Three thin blades swing freely on a mower's cutting disc, and each hangs on one of these. We need 60,000 a year, and owners undo them to change blades.

Measure from the face that carries the blade, upward. The blade is 0.6 mm thick with a 7.3 mm hole. At 1 mm the end of a steel standoff begins, 7.1 mm outside and tapped M4 for 6 mm. The blade must never be clamped, even when the screw is fully tight.

The disc turns at 3,100 rpm with the pivots 65 mm from its centre. A blade weighs 2.3 g, with its centre of mass 7 mm further out, and pulls outward with about 17 N. It also strikes stones. The underside passes close over the lawn, among wet clippings and sand.

Tightening must not pinch the blade, so the screw has a shoulder that seats on the standoff. It is 7 mm across and 1 mm high, which leaves the blade 0.4 mm of play in height and 0.3 mm in its hole.

The steady pull is small: 17 N over the 3.1 mm neck is 2.3 MPa of shear. Stones set the strength, so I use boron bolt steel, hardened to class 8.8 and zinc plated. At 60,000 a year it is cold headed and the thread rolled, which wastes no bar on the 10 mm head.

The neck between shoulder and thread lets the shoulder seat fully. The M4 thread ends 7 mm up, level with the standoff's far end, so about 5 mm of it engages. The head is 2.8 mm high with a bevelled edge, to slide over the ground, and has a 3 mm hexagon socket, 2 mm deep.

Stone blows can work a plain thread loose, and a lost screw throws its blade. So every screw gets a nylon locking patch, fused to its M4 thread after plating; the model leaves it off. The patch grips less each time the screw is undone, so spare blades come with new screws, beyond the 60,000 for new mowers.

The model, in FreeCAD:

```python
"""Blade screw. The head bears the blade at z = 0, and the shoulder seats on the standoff. The locking patch on its thread is left off"""

import math

import FreeCAD as App
import Part
from FreeCAD import Vector

BLADE_Z = 60
DISC_Z = 61
SHOULDER_D = 7


def turned(profile):
    """A solid of revolution about z from points (radius, z)."""
    points = [Vector(r, 0, z) for r, z in profile]
    face = Part.Face(Part.makePolygon(points + [points[0]]))
    return face.revolve(Vector(0, 0, 0), Vector(0, 0, 1), 360)


BLADE_PLAY, BLADE_THREAD, BLADE_NECK, BLADE_HEAD, BLADE_KEY = DISC_Z - BLADE_Z, (2.1, 7), 3.1, (10, 2.8), (3, 2)

d, h = BLADE_HEAD
screw = turned([
    (0, -h),
    (d / 2 - 1.2, -h),
    (d / 2, -h + 1.2),
    (d / 2, 0),
    (SHOULDER_D / 2, 0),
    (SHOULDER_D / 2, BLADE_PLAY),
    (BLADE_NECK / 2, BLADE_PLAY),
    (BLADE_NECK / 2, BLADE_THREAD[0]),
    (2, BLADE_THREAD[0]),
    (2, BLADE_THREAD[1]),
    (0, BLADE_THREAD[1]),
])

key_r = BLADE_KEY[0] / 2 / math.cos(math.pi / 6)
corners = [Vector(key_r * math.cos(i * math.pi / 3), key_r * math.sin(i * math.pi / 3), -h) for i in range(6)]
key = Part.Face(Part.makePolygon(corners + [corners[0]])).extrude(Vector(0, 0, BLADE_KEY[1]))

result = screw.cut(key)
Part.show(result)
```
